- Job: the joint plate at the foot of a robot's lift column, which hangs from the end of a cast beam.
- Datum: centre of the beam's cable opening, 200 mm across.
- Screws: eight M16 at ±55 and ±165 mm across, in rows 147 mm below and 178 mm above. They come from inside the beam and stand 40.5 mm out of its end face. The column's side can't be reached with a tool.
- Between beam and plate: two seat bars, 12.7 mm thick, under the screw rows.
- Column side: welded plates form a box, from 236 mm left to 231 mm right and from 202 mm below to 288 mm above.
- Load: tilting moment up to 77 kN m.
- Need: 30 a year.

The screws arrive from the beam's side and nobody can hold a nut behind them, so the flange itself carries the threads. After the 12.7 mm seats, 27.8 mm of each screw is left. Plate of 31.75 mm takes all of it, which is 1.7 diameters of thread in mild steel.

With rows 325 mm apart, 77 kN m pulls with 237 kN on four screws, or 59 kN each. That is well within an M16 of class 12.9.

The outline is 500 x 514 mm, so that it stands 10 to 19 mm past the column's welded box all round and leaves a ledge for the fillet weld. A 200 mm hole continues the cable opening. Plate this thick is plasma-cut. The threads are drilled and tapped after welding, through the seats, so that both line up.

The model, in CadQuery:

```python
"""Foot flange, seen from the column. The cable opening's centre is at x = 105, y = 842; y points up, and z = 0 lies on the seat bars."""

import cadquery as cq

SLAB = 31.75
BASE_STEP = 842
FOOT_MID = 105  # the column foot's middle, across the beam
FOOT_BOLTS = [(FOOT_MID + y, z) for y in (-165, -55, 55, 165) for z in (695, 1020)]
FOOT_LOW = 640
FOOT_TOP = 1130

bottom, top = FOOT_LOW - 14, FOOT_TOP + 10

result = (
    cq.Workplane("XY")
    .center(FOOT_MID, (bottom + top) / 2)
    .rect(500, top - bottom)
    .extrude(SLAB)
    .edges("|Z")
    .fillet(16)
)

opening = cq.Workplane("XY").center(FOOT_MID, BASE_STEP).circle(200 / 2).extrude(SLAB)
bolt_holes = cq.Workplane("XY").pushPoints(FOOT_BOLTS).circle(16 / 2).extrude(SLAB)

result = result.cut(opening).cut(bolt_holes)
```
